- Fixed half of a drone's hand-released arm joint. Datum: middle of its inner face, x outward, z up.
- Frame plates lie 30 mm apart, 1.5 thick: 4 mm locating holes at (3, ±7), M3 clearance at (8.5, ±8.5). A belly screw, M3, enters from below at (3, 0).
- The arm's end is 32 mm across. Its 20° cones widen outward from 30.2 to 32 at x 17 to 19.5, and from 32 to 33.8 at x 35.5 to 38.
- A collar with female Tr 38 x 2 thread covers x 23 to 38.
- Receptacle: body 16 x 6 with fully round ends, 16 across the frame, on the axis, flange at x 14, latches 8.1 behind.
- Key pin, 4 m6 x 28, tip at x 35: 9.5 above the axis on some aircraft arms, 7.5 below on others. One part serves both.
- A cover closes round it at x 12.9 to 14.5, opening 36.4.
- Load: 17 N up at x 347. Outdoors; 160 a year.

The arm's load is 17 N × 319 mm = 5.4 N m at the cones. They sit about 18 mm apart, so each takes 300 N. Both cones must bear at once, which is why they and the thread are turned in one chucking, from 6061-T6 bar.

The bore between the cones is 32.1 mm, so only the cones touch. At the mouth the wall under the thread is down to 1 mm, the price of a 38 mm thread over a 33.8 mm cone; the collar surrounds it there.

Milling then makes a block 12 long, 24 wide and 30 high. Pegs of 3.96 mm are left standing 1.5 mm on both flats, so the plates are located without loose dowels. The plates' M3 threads are 7 mm deep.

An 8 mm wall takes the receptacle's latches. Both key positions have blind holes, reamed 3.98 for a press fit, with 1 mm left behind, so a wrong arm cannot push the pin through. A 35.8 mm neck clears the cover.

The model, in build123d:

```python
"""Arm socket."""

import math
from build123d import *

M3 = 3
SOCKET_R, SOCKET_LENGTH = 103, 38
BLOCK_LENGTH, BLOCK_HALF, FLAT_HALF, FLAT_THICK, POCKET_DEPTH = 12, 12, 15, 5, 6
THREAD_D, THREAD_PITCH, THREAD_DEPTH, THREAD_TIP, THREAD_ANGLE = 38, 2, 1.1, 0.8, 30  # Tr 38 x 2
THREAD_START, ROOT_CLEAR = 16, 0.05
NECK_D = THREAD_D - 2 * THREAD_DEPTH
SOCKET_BORE, SOCKET_FLOOR = 32.1, 14
PLATE_SCREWS, TAP_DEPTH = [(8.5, -8.5), (8.5, 8.5)], 7
PEG_X, PEG_Y, PEG_D, PEG_PLAY, PEG_EDGE = 3, 7, 4, 0.04, 0.2  # two pegs on each flat clock the socket on the plate
PLUG_WIDTH = 16
PLUG_HEIGHT = 6
PLUG_FLOAT = 0.1
KEY_BOTTOM = 7
KEY_Z_CW = 9.5
KEY_Z_CCW = -7.5
KEY_SEAT_D = 3.98  # reamed under the m6 pin, for only this press fit keeps the key in
LEAD_IN = 0.5
FERRULE_R = 120
FERRULE_D = 32
CONE_LENGTH = 2.5
CONE_ANGLE = 20
CONE_SLOPE = math.tan(math.radians(CONE_ANGLE))
SHEET = 1.5


def thread_groove(root_r, outward, first_x, turns):
    """Single turns of a right-hand trapezoidal groove along x; the first begins on +y at first_x."""
    depth = THREAD_DEPTH + 0.2
    root, mouth = THREAD_TIP / 2, THREAD_TIP / 2 + depth * math.tan(math.radians(THREAD_ANGLE / 2))
    mouth_r = root_r + outward * depth
    with BuildPart(mode=Mode.PRIVATE) as turn:
        with BuildSketch(Plane.XZ):
            Polygon((root_r, -root), (mouth_r, -mouth), (mouth_r, mouth), (root_r, root), align=None)
        with BuildLine():
            Helix(THREAD_PITCH, THREAD_PITCH, root_r)
        sweep(is_frenet=True)
    return [Plane.YZ.offset(first_x + k * THREAD_PITCH) * turn.part for k in range(turns)]


def socket_bore():
    """Its inside from the mouth to the floor: the ferrule's two cones, and room beyond the nose."""
    play, nose = (SOCKET_BORE - FERRULE_D) / 2 / CONE_SLOPE, FERRULE_R - SOCKET_R
    cones = [(SOCKET_LENGTH, CONE_LENGTH), (SOCKET_LENGTH - CONE_LENGTH + play, play), (nose + CONE_LENGTH + play, play), (nose + LEAD_IN, LEAD_IN - CONE_LENGTH), (SOCKET_FLOOR, LEAD_IN - CONE_LENGTH)]
    return [(x, FERRULE_D / 2 + run * CONE_SLOPE) for x, run in cones]


r, neck = THREAD_D / 2, NECK_D / 2
with BuildPart() as socket:
    with BuildSketch():
        Polygon((0, 0), (SOCKET_FLOOR, 0), *socket_bore()[::-1], (SOCKET_LENGTH, neck), (SOCKET_LENGTH - THREAD_DEPTH, r), (THREAD_START, r), (THREAD_START, neck),
                (BLOCK_LENGTH, neck), (BLOCK_LENGTH, r), (0, r), align=None)
    revolve(axis=Axis.X)
    for groove in thread_groove(neck + ROOT_CLEAR, 1, THREAD_START - THREAD_PITCH, 13):
        add(groove, mode=Mode.SUBTRACT)
    with BuildSketch(Plane.YZ):  # the block's sides, and the tops of its pegs
        Rectangle(THREAD_D + 1, THREAD_D + 1)
        Rectangle(2 * BLOCK_HALF, 2 * (FLAT_HALF + SHEET), mode=Mode.SUBTRACT)
    extrude(amount=BLOCK_LENGTH, mode=Mode.SUBTRACT)
    Box(2 * POCKET_DEPTH, THREAD_D, 2 * (FLAT_HALF - FLAT_THICK), mode=Mode.SUBTRACT)
    with BuildSketch(Plane.YZ):
        SlotOverall(PLUG_WIDTH + 2 * PLUG_FLOAT, PLUG_HEIGHT + 2 * PLUG_FLOAT)
    extrude(amount=SOCKET_FLOOR, mode=Mode.SUBTRACT)
    with BuildSketch(Plane.YZ.offset(KEY_BOTTOM)):  # a hole for the key of each hand; blind, so that the wrong arm cannot push it in
        with Locations((0, KEY_Z_CW), (0, KEY_Z_CCW)):
            Circle(KEY_SEAT_D / 2)
    extrude(amount=SOCKET_FLOOR - KEY_BOTTOM, mode=Mode.SUBTRACT)
    for side in (1, -1):
        flat = Plane((0, 0, side * FLAT_HALF), x_dir=(1, 0, 0), z_dir=(0, 0, side))
        with BuildSketch(flat):  # flats for the two plates, round their pegs
            Rectangle(2 * BLOCK_LENGTH, THREAD_D)
            with Locations((PEG_X, -PEG_Y), (PEG_X, PEG_Y)):
                Circle((PEG_D - PEG_PLAY) / 2, mode=Mode.SUBTRACT)
        extrude(amount=SHEET, mode=Mode.SUBTRACT)
        chamfer(socket.edges().filter_by_position(Axis.X, 0, POCKET_DEPTH).group_by(Axis.Z)[::side][-1], PEG_EDGE)
        with Locations(flat), Locations(*PLATE_SCREWS):
            Hole(M3 / 2, TAP_DEPTH)
    with Locations(Location((PEG_X, 0, -FLAT_HALF), (180, 0, 0))):  # for the belly's screw
        Hole(M3 / 2, TAP_DEPTH)

result = socket.part
```
